This deck carries a drone's computer and also links the frame below to the grasping hand above. From its centre, M3 screws fix it to the frame at (±38, ±9.5) mm, and M3 posts 5.5 mm across flats carry the hand at (±61, ±30). The frame's top plate lies flat under the floor: it is 34 mm wide, with slots at x = -12, 0, 12 and 24 that reach y = ±10. Hanging from a branch puts up to 11 N between those two sets. Flying into a branch pushes a fingertip, about 180 mm above the deck, with 12 N along y and 16 N upward. The computer is 85 x 56 mm and runs warm without a heat sink. Its M2.5 holes lie at x = -30.5 and 27.5, y = ±24.5, and plugs enter it from the sides. A cable with an 8 x 4.5 mm plug passes down at (-20, 27.5). Propeller blades sweep about 5 mm below the corners, so nothing but low screw heads may hang there. Three a year.

The load enters at the corners and leaves near the middle, about 31 mm away, so a flat sheet would flex. I make a tray instead: a 2.4 mm floor with an 8 mm rim, two cross ribs and one long rib. It is printed flat on its floor, in PETG because of the computer's heat.

Flying into a branch loads it most: 12 N x 180 mm / 60 mm + 16 N / 2 = 44 N lifts the posts of one long side, 20.5 mm outside their screws, and bends the floor with 900 N mm. Two 25 mm strips of floor at those screws, less the holes, have 43 x 2.4² / 6 = 41 mm³, so the stress is 22 MPa even without ribs and rim. PETG bears about 45 MPa.

At each post a solid pillar rises to the rim's height, so the screw clamps through full material. The pillars bulge past the 126 x 67 mm tray and make it 131 x 69 mm overall. The underside stays flat for the blades.

Four 7 mm bosses with threaded inserts hold the computer 10 mm up, 2 mm above the rim, which lets plugs in from the sides. Eight slots in the floor let air reach its underside. The frame's plate covers the middle 7 mm of each, so the air comes through the two ends, each about 3.5 mm long. The cable's slot is 11 x 6 mm, enough for the plug to pass. Pass it before the computer is screwed down, because the board's edge then leaves only 3.7 mm to the rim.

The part in build123d (millimetres):

```python
"""Computer deck."""

from build123d import *

UP = (Align.CENTER, Align.CENTER, Align.MIN)
CUT = Mode.SUBTRACT
QUARTERS = [(-1, -1), (1, -1), (1, 1), (-1, 1)]
SIDES = (-1, 1)
PRINTED_M3_CLEAR = 3.4
LEAD_IN = 0.3
FRAME_POST_X = 38
FRAME_POST_Y = 9.5
POST_X = 61
POST_Y = 30
DECK_L, DECK_W, DECK_LOBE_D = 126, 67, 9
TRAY_H, TRAY_WALL, TRAY_RIB_H = 8, 2.4, 2
TRAY_CABLE_SLOT = (-20, 27.5, 11, 6)  # x, y, length, width: it passes the cable's plug
TRAY_VENTS, TRAY_VENT = (-12, 0, 12, 24), (14, 5)  # under the computer
BOSS_D, INSERT_D, INSERT_L = 7, 3.5, 4  # M2.5 heat-set inserts
PI_L = 85
PI_X = 8.5
PI_RISE = 10
PI_HOLES = [(-PI_L / 2 + 3.5 + 29 + 29 * a, 24.5 * b) for a, b in QUARTERS]
DECK_SCREWS = [(a * FRAME_POST_X, b * FRAME_POST_Y) for a, b in QUARTERS]
POSTS = [(a * POST_X, b * POST_Y) for a, b in QUARTERS]


def deck_outline():
    with BuildSketch() as outline:
        Rectangle(DECK_L, DECK_W)
        with Locations(*POSTS):
            Circle(DECK_LOBE_D / 2)
    return outline.sketch


def insert_boss(x, y, top):
    with Locations((x, y)):
        Cylinder(BOSS_D / 2, top, align=UP)
    with Locations((x, y, top)):
        Hole(INSERT_D / 2, INSERT_L + 1.4)


with BuildPart() as tray:
    extrude(deck_outline(), amount=TRAY_H)
    chamfer(tray.edges().group_by(Axis.Z)[0], LEAD_IN)
    with BuildSketch(Plane.XY.offset(TRAY_WALL)):  # the tray's inside
        Rectangle(DECK_L - 2 * TRAY_WALL, DECK_W - 2 * TRAY_WALL)
        with Locations(*POSTS):
            Circle(DECK_LOBE_D / 2 + 1, mode=CUT)
    extrude(amount=TRAY_H, mode=CUT)
    with BuildSketch(Plane.XY.offset(TRAY_WALL)):
        with GridLocations(2 * FRAME_POST_X + 24, 1, 2, 1):
            Rectangle(TRAY_WALL, DECK_W - TRAY_WALL)
        Rectangle(DECK_L - TRAY_WALL, TRAY_WALL)
    extrude(amount=TRAY_RIB_H)
    for x, y in PI_HOLES:
        insert_boss(PI_X + x, y, PI_RISE)
    with Locations(*DECK_SCREWS, *POSTS):
        Hole(PRINTED_M3_CLEAR / 2)
    with BuildSketch():
        with Locations(TRAY_CABLE_SLOT[:2]):
            RectangleRounded(*TRAY_CABLE_SLOT[2:], 1.5)
        with Locations(*[(x, s * DECK_W / 5) for x in TRAY_VENTS for s in SIDES]):
            SlotOverall(*TRAY_VENT, rotation=90)
    extrude(amount=TRAY_WALL, mode=CUT)

result = tray.part
```
